The user holds a charging coupler by this part, and it also protects the cable where it leaves. Depths are from the coupler's face.

It goes round a finished, potted plastic sleeve: 26.4 mm across at 35 mm, 24.8 at 73 and 17.4 at 83, with two low ribs along its sides. A 14 mm cable with a polyurethane jacket comes out at 83 mm. A lock ring, 34.6 mm across, ends at 33.8 mm and has to turn freely.

The coupler goes on in one position only, with its key groove on top, and people should find that by feel in the dark. Hands may be wet or gloved. The cable gets bent at the exit and pulled with up to 200 N; the potting inside shares that pull. Water must not creep in along the jacket. Planned output is 20,000 a year.

TPU is soft to hold and of one family with the jacket, so it can be moulded straight over sleeve and cable and bond to the latter. That leaves no joint to assemble.

It starts at 35, a gap of 1.2 behind the ring, and is 34.4 across, level with the ring. The wall over the sleeve is about 4, or 2.3 at the top. On top, in line with the key groove, is a thumb flat with an arrow raised 0.6. Four grooves, 0.8 deep, help a wet hand.

The shell tapers down to the cable and runs on along it as a tail, 20 across at 85 and 17 at its end at 135. So it grips 52 of jacket; if it took all 200 N, the bond would see 200 / (π × 14 × 52) = 0.09 MPa on average, and more near the sleeve, because the soft tail stretches. The sleeve narrows toward the rear and has no undercut, so the bond and the potting must hold the pull. This is to be tested.

The tail is there against bending. A short neck with a bead, ending at 94, would cover only 11 of cable past the rigid sleeve, less than the cable's own width. The bead would also be stiffer than the neck before it, so the cable would bend sharply at 94 and its cores could break there. The tail covers 52, or 3.7 times the cable's width, and its wall thins from 3 to 1.5. That makes its rear end (20⁴ − 14⁴) / (17⁴ − 14⁴) = 2.7 times less stiff than its root, which spreads the bend along it.

The part in build123d (millimetres):

```python
"""Rear shell. The origin is the middle of the coupler's face; z points out of it, so depths are negative, and y points up to the key groove."""

import functools
import math
from build123d import *

DRAFT = 0.6
CABLE_D = 14
SPIGOT_LENGTH = 24
SHOULDER_T = 2
POCKET = 3.6
RING_BORE = 15.3
RING_BACK = 33.8
SHELL_R, SHELL_GROOVES, SHELL_FLAT, SHELL_END = 17.2, (62, 65.3, 68.6, 71.9), 15.5, 135
SHELL_FRONT = RING_BACK + 1.2  # the mould shuts on the sleeve in this gap behind the ring
SLEEVE_TAPER = 73
SLEEVE_END = 83
POCKET_FRONT = SPIGOT_LENGTH + SHOULDER_T
POCKET_BACK = POCKET_FRONT + POCKET
DOWN = (Align.CENTER, Align.CENTER, Align.MAX)


def slope(length, angle=DRAFT):
    return length * math.tan(math.radians(angle))


def peg(places, d, root, tip, angle=DRAFT):
    """Drafted round bosses, or the pins that form holes: d across at z = root, narrowing to z = tip."""
    length = abs(tip - root)
    cone = Solid.make_cone(d / 2, d / 2 - slope(length, angle), length, Plane((0, 0, root), x_dir=(1, 0, 0), z_dir=(0, 0, tip - root)))
    return [Pos(x, y) * cone for x, y in places]


def turned(profile, angle=360):
    """A body of revolution about z from (radius, z) corners."""
    return Solid.revolve(Face(Wire.make_polygon([(r, 0, z) for r, z in profile])), angle, Axis.Z)


def arrow(length, shaft, head, tip):
    """An arrow from the origin along y."""
    half = [(shaft / 2, 0), (shaft / 2, length - tip), (head / 2, length - tip)]
    return Face(Wire.make_polygon([*half, (0, length), *((-x, y) for x, y in half[::-1])]))


@functools.cache
def sleeve_outside():
    with BuildPart() as sleeve:
        flange = RING_BORE - 0.2
        add(turned([(0, -POCKET_BACK), (flange, -POCKET_BACK), (flange - 0.05, -SHELL_FRONT), (13.2, -SHELL_FRONT), (12.4, -SLEEVE_TAPER), (8.8, -SLEEVE_END + 2), (8.7, -SLEEVE_END), (0, -SLEEVE_END)]))
        add(peg([(x * 12.4, 0) for x in (1, -1)], 3.6, -SHELL_FRONT, -68))  # ribs key the shell
    return sleeve.part


@functools.cache
def shell_outside():
    waist = SHELL_R - 0.4
    grooves = [p for z in SHELL_GROOVES for p in ((waist, 0.6 - z), (waist - 0.8, 0.35 - z), (waist - 0.8, -0.35 - z), (waist, -0.6 - z))]
    with BuildPart() as shell:
        # The tail thins toward the rear, to spread the cable's bend
        add(turned([(0, -SHELL_FRONT), (SHELL_R - 0.4, -SHELL_FRONT), (SHELL_R, -SHELL_FRONT - 0.4), *grooves, (waist, -74), (10, -85), (8.5, -SHELL_END), (0, -SHELL_END)]))
        # Thumb flat that ramps out, with the arrow that marks the key
        with BuildSketch(Plane.YZ):
            Polygon((SHELL_FLAT, -SHELL_FRONT), (SHELL_FLAT, -53), (SHELL_R + 0.2, -60), (SHELL_R + 0.2, -SHELL_FRONT), align=None)
        extrude(amount=SHELL_R, both=True, mode=Mode.SUBTRACT)
        with BuildSketch(Plane.XZ.offset(-SHELL_FLAT)):
            add(Pos(0, -49) * arrow(11.5, 4.4, 8.2, 6))
        extrude(amount=-0.6)
    return shell.part


with BuildPart() as shell:
    add(shell_outside())
    add(sleeve_outside(), mode=Mode.SUBTRACT)
    Cylinder(CABLE_D / 2, SHELL_END, align=DOWN, mode=Mode.SUBTRACT)

result = shell.part
```
